- Small operating panel on the outside of a cable reel, 150 a year.
- It closes a window in the reel's side wall, 45 mm wide and 54 mm high. Datum: the window's lower left corner, seen from outside the reel; x to the right, z up.
- M3 threads in the wall at x = -4 and 44, z = -6 and 59.
- Two screw heads of 7.6 mm stand on the wall at x = -23 and 55, z = -5, and must stay free.
- To be fitted: a 48 V socket (16 mm thread, 19 mm flange, hexagon nut 19 across flats, 20 mm plug); a reset button (12 mm thread, 14 mm flange, nut 14 across flats); a rocker switch, body 19 x 12.7, flange 21 x 15, whose clips grip a 2 mm panel.
- All nuts must pass the window, so that the panel can be wired on the bench.
- Rain splashes, gloved hands.

The switch's clips grip 2 mm, and that settles the thickness. The panel is cut by laser from 5052 sheet, with no bends, and coated black.

It measures 58 x 75 mm and laps the window by 4 to 11 mm, enough for the four screws. On the right it ends 2 mm short of the neighbouring screw head.

Socket and button sit side by side at z = 14, 20 mm apart. Their nuts need 11.0 and 8.1 mm from centre to corner, so they turn past each other with about 1 mm to spare. A plug in the socket leaves 3 mm to the button's rim. The button's centre is 9 mm from the window's edge, just enough for its nut.

The switch lies above them at z = 44, in a cutout of 19.2 x 12.9 mm. Its flange ends 13 mm above the socket's. The round holes are 0.2 mm over their threads.

The model, in OpenSCAD:

```openscad
// Socket panel, seen from outside the reel: x to the right, y up (the brief's z), its back on z = 0. The window's lower left corner is at x = -163, y = 83.

$fn = 96;

CLEAR_3 = 3.4;  // ISO 273 clearance hole
THICKNESS = 2;
SOCKET_PANEL = [-172, -114, 72, 147];  // x from, x to, y from, y to
REEL_SOCKET_AT = [-147, 97];
RESET_AT = [-127, 97];
SWITCH_AT = [-140, 127];
SOCKET_SCREWS = [for (x = [-167, -119], z = [77, 142]) [x, z]];

module rect(u0, u1, v0, v1, r = 0) {
    translate([u0, v0])
        if (r > 0)
            translate([r, r])
                offset(r = r)
                    square([u1 - u0 - 2 * r, v1 - v0 - 2 * r]);
        else
            square([u1 - u0, v1 - v0]);
}

module disc(d, at = [0, 0]) {
    translate(at)
        circle(d = d);
}

linear_extrude(height = THICKNESS)
    difference() {
        rect(SOCKET_PANEL[0], SOCKET_PANEL[1], SOCKET_PANEL[2], SOCKET_PANEL[3], 5);
        disc(16.2, REEL_SOCKET_AT);
        disc(12.2, RESET_AT);
        translate(SWITCH_AT)
            square([2 * 9.6, 2 * 6.45], center = true);
        for (p = SOCKET_SCREWS)
            disc(CLEAR_3, p);
    }
```
